- Job: carry a water cannon's front ring back and forth along the barrel, which changes the jet into a spray.
- Datum: the tilt axis, z forward along the jet.
- Barrel: 89.9 mm across, from z 112 to 272.
- Front ring: M166 x 2 outside thread from z 231 to 241, with a shoulder at z 245. It slides on the barrel too, from z 240 forward.
- Actuator: a 12 mm rod parallel to the barrel, 70 mm off its axis. Its end face stands at z 145 and has an M5 thread. Force 400 N, at most 600 N.
- Stroke: 20 mm back from this position. Behind lie a bracket and screw heads, up to z 121. Outside the rod, the actuator's motor reaches forward to z 162; its near face is 90 mm off the barrel's axis.
- Spray and grit outdoors.
- 100 a year.

The actuator pushes 70 mm off the axis, so it tries to tilt the sleeve with up to 600 × 0.07 = 42 N m. The sleeve therefore guides itself at its far rear end, about 107 mm behind the front ring's own guide. Each then bears about 390 N.

The rear wall is 8 mm thick, with a 90.2 mm bore that runs on the barrel. Its 5.5 mm hole takes the actuator's screw. The hollow ahead of the wall has a radius of 76 mm, just enough for that screw's head.

Further forward the body widens to 174 mm, which leaves 4 mm of metal outside the M166 thread. Most of the shell is 4 to 5.5 mm thick, to keep the nozzle light. Drawn fully back, the rear face is at z 125 and clears the screw heads by 4 mm. The 174 mm body then lies beside the actuator's motor and clears it by 3 mm, so it must not grow thicker outward.

It is turned from both ends in 6061-T6 and hard anodised, because it slides in gritty water.

CAD program (build123d, mm):

```python
"""Pattern sleeve."""

import math
from collections import namedtuple
from build123d import *

PITCH = {3: 0.5, 4: 0.7, 5: 0.8, 6: 1, 8: 1.25, 10: 1.5, 12: 1.75, 14: 1.5, 16: 1.5, 20: 1.5}
CLEAR = {3: 3.4, 4: 4.5, 5: 5.5, 6: 6.6, 8: 9, 10: 11}
BARREL_D = 90
SLEEVE_R = 87
SLEEVE_S = (145, 165, 245)
ACTUATOR_X = 70
UP = (0, 0, 1)


def tan(angle):
    return math.tan(math.radians(angle))


Bore = namedtuple("Bore", "at along d depth kind")  # kind: clear, ream, tap (through), blind (tapped), dowel (blind, reamed), spot (flat seat), sink (countersunk)


def bores(points, level, along, d, depth, kind="clear"):
    """Holes that enter the plane at this level, square to it."""
    axis = [abs(v) for v in along].index(1)
    return [Bore((*p[:axis], level, *p[axis:]), along, d, depth, kind) for p in points]


def frame(at, z, x=None):
    return Location(Plane(origin=at, x_dir=x, z_dir=z))


def outline(points, plane=Plane.XY):
    """A closed face through (x, y) corners; a third number rounds the corner, or chamfers it if negative."""
    edges, ends = [], []
    for before, here, after in zip(points[-1:] + points[:-1], points, points[1:] + points[:1]):
        p, size = Vector(*here[:2]), here[2] if len(here) > 2 else 0
        a, b = (Vector(*before[:2]) - p).normalized(), (Vector(*after[:2]) - p).normalized()
        angle = math.radians(a.get_angle(b)) / 2
        back = size / math.tan(angle) if size > 0 else -size
        ends.append((p + a * back, p + b * back))
        if size > 0:
            edges.append(Edge.make_three_point_arc(p + a * back, p + (a + b).normalized() * (size / math.sin(angle) - size), p + b * back))
        elif size < 0:
            edges.append(Edge.make_line(*ends[-1]))
    edges += [Edge.make_line(a[1], b[0]) for a, b in zip(ends, ends[1:] + ends[:1]) if (a[1] - b[0]).length > 1e-6]
    face = Face(Wire.combine(edges, tol=1e-5)[0])
    return plane * (face if face.normal_at().Z > 0 else -face)


def half(profile):
    """Half the section of a round piece, as (radius, z)."""
    return outline(profile, Plane.XZ)


def core_depth(hole):
    return hole.depth + 2 * PITCH[hole.d]


def drill(holes):
    tools = []
    for h in holes:
        r = h.d / 2
        wall = [(r, 0), (r, h.depth), (0, h.depth)]
        if h.kind == "blind":
            core = r - PITCH[h.d] / 2
            wall[2:] = [(core, h.depth), (core, core_depth(h)), (0, core_depth(h) + core * tan(31))]
        if h.kind == "dowel":
            wall[2:] = [(r - 0.15, h.depth), (r - 0.15, h.depth + 0.5), (0, h.depth + 0.5 + (r - 0.15) * tan(31))]
        if h.kind == "sink":
            wall[:1] = [(2.1 * r, 0), (r, 1.1 * r)]
        tools.append(frame(h.at, h.along) * Solid.revolve(half([(0, 0), *wall]), 360, Axis.Z))
    if tools:
        add(tools, mode=Mode.SUBTRACT)


SLEEVE_THREAD = 166
SLEEVE_WALL = 8
PATTERN_SLEEVE = [(BARREL_D / 2 + 0.1, SLEEVE_S[0], -0.6), (80, SLEEVE_S[0], -2), (80, SLEEVE_S[1]), (SLEEVE_R, SLEEVE_S[1], -3), (SLEEVE_R, SLEEVE_S[2], -0.5), (SLEEVE_THREAD / 2, SLEEVE_S[2], -1),
                  (SLEEVE_THREAD / 2, SLEEVE_S[2] - 14), (SLEEVE_THREAD / 2 + 0.3, SLEEVE_S[2] - 14), (SLEEVE_THREAD / 2 + 0.3, SLEEVE_S[2] - 19), (81.5, SLEEVE_S[2] - 19),
                  (81.5, SLEEVE_S[1] + 6), (76, SLEEVE_S[1] + 6), (76, SLEEVE_S[0] + SLEEVE_WALL), (BARREL_D / 2 + 0.1, SLEEVE_S[0] + SLEEVE_WALL, -0.6)]
SLEEVE_HOLES = bores([(ACTUATOR_X, 0)], SLEEVE_S[0], UP, CLEAR[5], SLEEVE_WALL)
profile = PATTERN_SLEEVE
holes = SLEEVE_HOLES

with BuildPart() as piece:
    revolve(half(profile), Axis.Z)
    drill(holes)

result = piece.part
```
